This part meters the gas for one main burner of a propane grill and shoots it into the burner's tube, where it draws in air.

Datum: the end face of the valve's neck.
- Neck: brass, 10 mm across, tapped M6 x 0.75 to a depth of 10 mm.
- Burner: a tube of 23 mm bore that begins 3 mm upstream of the datum. The gas must leave at least 6 mm inside it.
- For service the burner is drawn off over the jet, through a hole of 11 mm.
- Output: 3.5 kW within 5%, at 2.74 kPa (propane: 93 MJ/m³, 1.85 kg/m³).
- It must seal on the neck without a loose washer and come out with a common spanner.
- 15,000 a year.

The orifice comes first. At 2.74 kPa propane leaves at √(2 x 2,740 / 1.85) = 54 m/s. With a flow coefficient of 0.8, a 1.05 mm hole passes 0.8 x 0.866 mm² x 54 m/s x 93 MJ/m³ = 3.5 kW. The coefficient is assumed, so a flow test must confirm it.

Free-cutting brass C360 drills cleanly at this size and suits turning from 8 mm hexagon bar, which leaves the spanner flats for nothing. Over its corners the bar is 9.2 mm, so the burner's 11 mm hole passes.

The threaded shank is 7 mm long, with a 1.5 mm relief next to the shoulder, so that the shoulder lands flat and seals brass on brass. A 3 mm bore brings the gas up, and only the last 2.4 mm is drilled to size, which keeps the small drill short. The tapered nose ends 8 mm beyond the neck, 11 mm inside the tube.

The model, in CadQuery:

```python
"""Main jet."""

import math

import cadquery as cq

MAIN_BORE = 1.05


def turned(points):
    """A half section (radius, height) revolved about z."""
    return cq.Workplane("XZ").polyline(points).close().revolve(360, (0, 0), (0, 1))


JET_FLATS = 8
JET_PROFILE = [(2.4, -7), (3, -6.4), (3, -1.5), (2.4, -1.5), (2.4, 0), (5, 0), (5, 5), (4, 5), (2, 8)]


def from_hex_bar(section, flats):
    bar = cq.Workplane("XY").polygon(6, flats / math.cos(math.radians(30))).extrude(30, both=True)
    return turned(section).intersect(bar)


bore = MAIN_BORE

result = from_hex_bar([(1.5, -7), *JET_PROFILE, (bore / 2, 8), (bore / 2, 5.6), (1.5, 5)], JET_FLATS)
```
